Technicians fill a rack with tubes and filter tips on the bench, then lower it into a purification instrument. Design its top plate. x is from the housing's rear, y from the middle, z from the bench, in mm.
- 14 lanes, 23 apart, centred on y 0; rows at x 374, 391, 408 and 430.
- The outer rows take screw-cap tubes 10.5 across, the inner rows tip holders 10.8 across. All hang by 13 mm collars at z 129.
- Four legs, 10 across, end at z 123 in M5 studs 6 long, at x 365 and 421, y ±138.
- Reagent cartridges end at x 354, their flanges at z 131.4 to 132.6. They must not slide forward.
- Room: x 354.5 to 456, y ±168.5, z 122 to 140.
- Seating the tips presses 140 N on the row at x 408.
- Wiped with 70% ethanol; ultraviolet light. 300 a year.

The 56 holes must line up with a row of 14 pipettes, so I mill them in one set-up in a 6061-T6 plate, 332 x 89 x 6 mm, and anodise it. Aluminium keeps it light to lift.

Holes of 11.2 mm take both tubes and tip holders, with 0.2 mm a side round the holders. A countersink guides each one in.

With 14 loads of 10 N between legs 276 mm apart, the middle sees 70 x 138 - 5,635 = 4,025 N mm. Across a line of holes 89 - 4 x 11.2 = 44 mm of width remain: 4,025 / (44 x 6² / 6) = 15 MPa. Strength is ample; the plate's give under the tips needs a test.

The legs screw into M5 threads midway between lanes, where most metal is left.

Along the rear edge stands a ridge, 6 x 6 mm, with three notches, milled in one piece with the plate from stock over 12 mm thick. It lies 1 mm in front of the cartridges and keeps them in their lanes. Its top, at z 135, stays inside the room given.

CAD program (CadQuery, mm):

```python
"""Tip rack. x and z are as in the brief; the rack's middle, y 0 there, lies at y 64 here."""

import cadquery as cq

MID = 64
LANE, LANES, TUBE_HOLE = 23, 14, 11.2  # holes for 1.5 and 2 ml screw-cap tubes
LANE_Y = [(k - (LANES - 1) / 2) * LANE for k in range(LANES)]
ROWS, RACK_X, RACK_HALF, RACK_Z, RACK_T, RIDGE = (430, 408, 391, 374), (355, 444), 166, 123, 6, 6
LEGS = [(x, MID + y) for x in (365, 421) for y in (-6 * LANE, 6 * LANE)]

(back, front), top = RACK_X, RACK_Z + RACK_T

plate = cq.Workplane("XY", origin=(back, MID - RACK_HALF, RACK_Z)).box(
    front - back, 2 * RACK_HALF, RACK_T, centered=False
)

# the ridge keeps the cartridges in their lanes
ridge = cq.Workplane("XY", origin=(back, MID - RACK_HALF, top)).box(
    RIDGE, 2 * RACK_HALF, RIDGE, centered=False
)
notches = (
    cq.Workplane("XY", origin=(0, 0, top))
    .pushPoints([(back, MID + k * 5 * LANE) for k in (-1, 0, 1)])
    .rect(20, 12)
    .extrude(RIDGE)
)

rack = (
    plate.union(ridge.cut(notches))
    .copyWorkplane(cq.Workplane("XY", origin=(0, 0, top)))
    .pushPoints([(x, MID + y) for x in ROWS for y in LANE_Y])
    .cskHole(TUBE_HOLE, TUBE_HOLE + 1.4, 90)
    .pushPoints(LEGS)
    .hole(5)
    .pushPoints([((ROWS[1] + ROWS[2]) / 2, MID + y) for y in (4.5 - RACK_HALF, RACK_HALF - 4.5)])
    .hole(4.5)
)

result = rack
```
